On top of a toy robot's helmet this grey piece hides an infrared receiver, which must see a 38 kHz handset through it from every side; sizes are in mm from the neck axis and the floor. It fills an opening 21.2 wide that reaches 18.8 forward and 14 rearward in a dome 159.4 high, stands on a ledge 2.2 wide at height 151.6 at the sides and the rear, and is clamped at the brow by a 2 mm screw, 146 high, in a gap from 12.2 to 10.9 ahead of the axis, behind the lug of the eye mask. The receiver is 6.95 × 5 × 2.8 with its foot at 153.1 and a lens of radius 2 on top; it lies across the head, with the lens on the neck axis and 2.5 from its left end; the 230 g robot may fall on its head from 1 m, with 2.3 J, and the need is 100,000 a year.

The piece has to look solid and still pass infrared, so it is moulded in a grey polycarbonate that is clear to it. Polycarbonate also takes blows well.

- The wall stands 0.55 mm proud of the dome and reaches 1.2 mm under it. That leaves about 0.3 mm over the receiver's lens.
- A gap of 0.1 mm runs round the edge.
- A skirt 1.25 mm thick stands on the helmet's ledge at both sides and the rear. A fall on the head goes through it into the helmet, and not into the brow lug.
- The lug hangs down in front and fills the clamped gap. Its 2.3 mm hole needs a slide, while the rest draws upward.
- Two cheeks 5 mm apart hold the receiver sideways, and a rib between them gives the glue a face.

The part in FreeCAD (millimetres):

```python
"""Crown. Grey to the eye and clear to infrared: the top receiver looks through it, to all sides."""

import math
import FreeCAD as App
import Part
from FreeCAD import Vector

DRAFT = 0.7  # degrees, on posts, ribs and pockets
LEAN = 1.2  # degrees, on the flanks of sculpted bodies
PLAY = 0.1
FAR = 60  # a length that passes through any shell
CLEAR_R = 1.15
BAND = ((134, 27.4, 28, 27.6, 2.2, 2.1), (139, 26, 26.1, 26.2, 2.2, 2.1), (144, 24.1, 23.5, 24.1, 2.2, 2.1), (149, 21.7, 20.2, 21, 2.3, 2.2), (153, 18.6, 16.4, 17.2, 2.4, 2.3),
        (156, 15, 12.5, 13.2, 2.4, 2.3), (158.3, 10, 7.8, 8.2, 2.3, 2.2), (159.4, 3.6, 2.6, 2.6, 2, 2))
CROWN_HALF, CROWN_FRONT, CROWN_BACK, CROWN_PROUD = 10.6, 18.8, 14, 0.55
CROWN_LEDGE_Z = 151.6
RECEIVER = (6.95, 5, 2.8, 2)
RECEIVER_Z = 153.1
BROW_Z = 146
MASK_LUG_Y = -13.5
LUG_T = 1.3


def tan(degrees):
    return math.tan(math.radians(degrees))


def polar(radius, degrees, about=(0, 0)):
    return (about[0] + radius * math.cos(math.radians(degrees)), about[1] + radius * math.sin(math.radians(degrees)))


def polyhedron(sides):
    """A solid from the corners of each of its flat sides."""
    faces = [Part.Face(Part.makePolygon([*corners, corners[0]])) for corners in sides]
    return Part.makeSolid(Part.Shell(faces))


def slab(corners, start, end, draft=DRAFT):
    """A convex outline, drawn anticlockwise at start, that narrows toward end."""
    inset = abs(end - start) * tan(draft)
    near = [Vector(x, y, start) for x, y in corners]
    inward = [Vector(0, 0, 1).cross(b - a).normalize() for a, b in zip(near, near[1:] + near[:1])]
    far = []
    for k, point in enumerate(near):
        u, v = inward[k - 1], inward[k]
        far.append(point + (u + v) * (inset / (1 + u.dot(v))) + Vector(0, 0, end - start))
    return polyhedron([near, far, *([near[k - 1], near[k], far[k], far[k - 1]] for k in range(len(near)))])


def box(x0, x1, y0, y1):
    return [(x0, y0), (x1, y0), (x1, y1), (x0, y1)]


def even(rows, count):
    """Rows at even steps, on curves that pass through the given ones and never overshoot them."""
    steps = [math.hypot(b[0] - a[0], max(abs(v - u) for u, v in zip(a[1:5], b[1:5]))) for a, b in zip(rows, rows[1:])]
    rates = [[(v - u) / h for u, v in zip(a, b)] for a, b, h in zip(rows, rows[1:], steps)]
    slopes = [rates[0], *([2 * p * q / (p + q) if p * q > 0 else 0 for p, q in zip(a, b)] for a, b in zip(rates, rates[1:])), rates[-1]]
    out = []
    for i in range(count):
        s, k = i * sum(steps) / (count - 1), 0
        while k < len(steps) - 1 and s > steps[k]:
            s, k = s - steps[k], k + 1
        t, h = s / steps[k], steps[k]
        out.append([(1 + 2 * t) * (1 - t) ** 2 * a + t * (1 - t) ** 2 * h * p + t * t * (3 - 2 * t) * b + t * t * (t - 1) * h * q
                    for a, b, p, q in zip(rows[k], rows[k + 1], slopes[k], slopes[k + 1])])
    return out


def closed_curve(points):
    curve = Part.BSplineCurve()
    curve.interpolate(Points=points, PeriodicFlag=True, Parameters=[float(k) for k in range(len(points) + 1)])
    return Part.Wire([curve.toShape()])


def ring(z, left, right, front, back, middle, *fullness, count=36):
    """Points round one section: four quarters of superellipses, each with its draft."""
    points = []
    for k in range(count):
        c, s = polar(1, 360 * ((k + 0.5) / count + 1 / 6))
        n = fullness[(0 if c > 0 else 1) if s > 0 else (3 if c > 0 else 2)]
        r = (abs(c) ** n + abs(s) ** n) ** (-1 / n)
        a, b = right if c > 0 else left, back if s > 0 else front
        points.append(Vector(c * r * (a - tan(LEAN) * abs(s * r) * b), middle + s * r * (b - tan(LEAN) * abs(c * r) * a), z))
    return points


def sculpted(rows, inset, count=24):
    """A smooth body along Z through rows (z, left, right, front, back, middle, four fullnesses), or the one that lies inset under its face."""
    rings, wires = [ring(*row) for row in even(rows, count)], []
    for i, points in enumerate(rings):
        below, above, sunk = rings[max(i - 1, 0)], rings[min(i + 1, count - 1)], []
        for k, point in enumerate(points):
            out = (points[(k + 1) % len(points)] - points[k - 1]).cross(above[k] - below[k]).normalize()
            sunk.append(point - out * inset)
        if i in (0, count - 1):
            height = sum(p.z for p in sunk) / len(sunk)
            sunk = [Vector(p.x, p.y, height) for p in sunk]
        wires.append(closed_curve(sunk))
    return Part.makeLoft(wires, True, False, False, 8)


def upright(rows, inset=0, count=24):
    return sculpted([(z, half, half, front, back, 0, m, m, n, n) for z, half, front, back, n, m in rows], inset, count)


SIDES = (1, -1)
BROW_SCREW = Vector(0, MASK_LUG_Y + 2 * LUG_T, BROW_Z)  # clamps the lugs of mask and crown too


def crown_outline(grow, z):
    half, front, back = CROWN_HALF + grow, CROWN_FRONT + grow, CROWN_BACK + grow
    edges = []
    for way, length in ((1, back), (-1, front)):
        x, y = half - 0.2, way * (length - half + 0.8)
        right, left = Vector(x, y, z), Vector(-x, y, z)
        edges += [Part.LineSegment(Vector(half, 0, z), right).toShape(),
                  Part.Arc(right, Vector(0, way * length, z), left).toShape(),
                  Part.LineSegment(left, Vector(-half, 0, z)).toShape()]
    return Part.Face(Part.Wire(Part.sortEdges(edges)[0]))


def crown_prism(grow, foot):
    return crown_outline(grow, foot).extrude(Vector(0, 0, FAR))


def crown_slab(grow, start, end):
    """The crown's outline with draft, round at the rear and left square at the front, where the skirt is open."""
    half, front, back = CROWN_HALF + grow, CROWN_FRONT + grow, CROWN_BACK + grow
    rear, fore = back + 1, front + 1
    corner_y = back - half + 0.8
    rear_x = half - 0.2 * rear / corner_y
    fore_x = half - 0.2 * fore / (front - half + 0.8)
    body = slab([(half, 0), (rear_x, rear), (-rear_x, rear), (-half, 0), (-fore_x, -fore), (fore_x, -fore)], start, end)

    # the rear arc, through both corners and the rearmost point
    rise = half - 0.8
    radius = ((half - 0.2) ** 2 + rise ** 2) / (2 * rise)
    height = abs(end - start)
    cone = Part.makeCone(radius, radius - height * tan(DRAFT), height, Vector(0, back - radius, start), Vector(0, 0, end - start))
    # starts just before the corners, where the cone is still wider than the flanks
    waste = Part.makeBox(40, 20, height, Vector(-20, corner_y - 0.1, min(start, end))).cut(cone)
    return body.cut(waste)


def above_ledge():
    """All that lies above a very flat pyramid that stands on its tip: a face with draft to both halves of a mould."""
    reach = 150
    tip = Vector(0, 0, CROWN_LEDGE_Z - CROWN_HALF * tan(DRAFT))
    low = [tip + Vector(*polar(reach, 90 * k), reach * tan(DRAFT)) for k in range(4)]
    high = [point + Vector(0, 0, reach) for point in low]
    return polyhedron([high, *([tip, low[k - 1], low[k]] for k in range(4)),
                       *([low[k - 1], low[k], high[k], high[k - 1]] for k in range(4))])


def crown_lug():
    return slab(box(-2.9, 2.9, MASK_LUG_Y + LUG_T - 0.08, MASK_LUG_Y + 2 * LUG_T + 0.08), BROW_Z + 10, BROW_Z - 2.6, 0.5)


def crown_skirt():
    """It stands on the helmet's ledge, at both sides and round the rear."""
    foot, top = CROWN_LEDGE_Z - 1, BAND[-1][0] + 1
    skirt = crown_slab(-0.25, top, foot).common(above_ledge())
    for room in (crown_slab(-1.5, foot, top), slab(box(-20, 20, -30, -8.5), foot, top)):
        skirt = skirt.cut(room)
    return skirt


def receiver_seat():
    """Two cheeks, and the rib against which the top receiver is glued."""
    (_, width, thick, lens), top = RECEIVER, BAND[-1][0]
    cheeks = [slab(box(-lens - 2.2, lens, *sorted((way * width / 2, way * (width / 2 + 1.3)))), top, RECEIVER_Z + 1.5) for way in SIDES]
    return [*cheeks, slab(box(-lens - 1.9, -lens - 0.6, -width / 2 - 0.5, width / 2 + 0.5), top, RECEIVER_Z + thick)]


crown = upright(BAND, -CROWN_PROUD, 14).common(crown_prism(-PLAY, BROW_Z))
crown = crown.cut(upright(BAND, 1.2, 14))

# ribs and bosses, ended inside the wall
features = crown_lug().multiFuse([crown_skirt(), *receiver_seat()]).removeSplitter()
crown = crown.fuse(features.common(upright(BAND, 0.4, 14)))

crown = crown.cut(Part.makeCylinder(CLEAR_R, 4, BROW_SCREW - Vector(0, 3, 0), Vector(0, 1, 0)))

result = crown
Part.show(result)
```
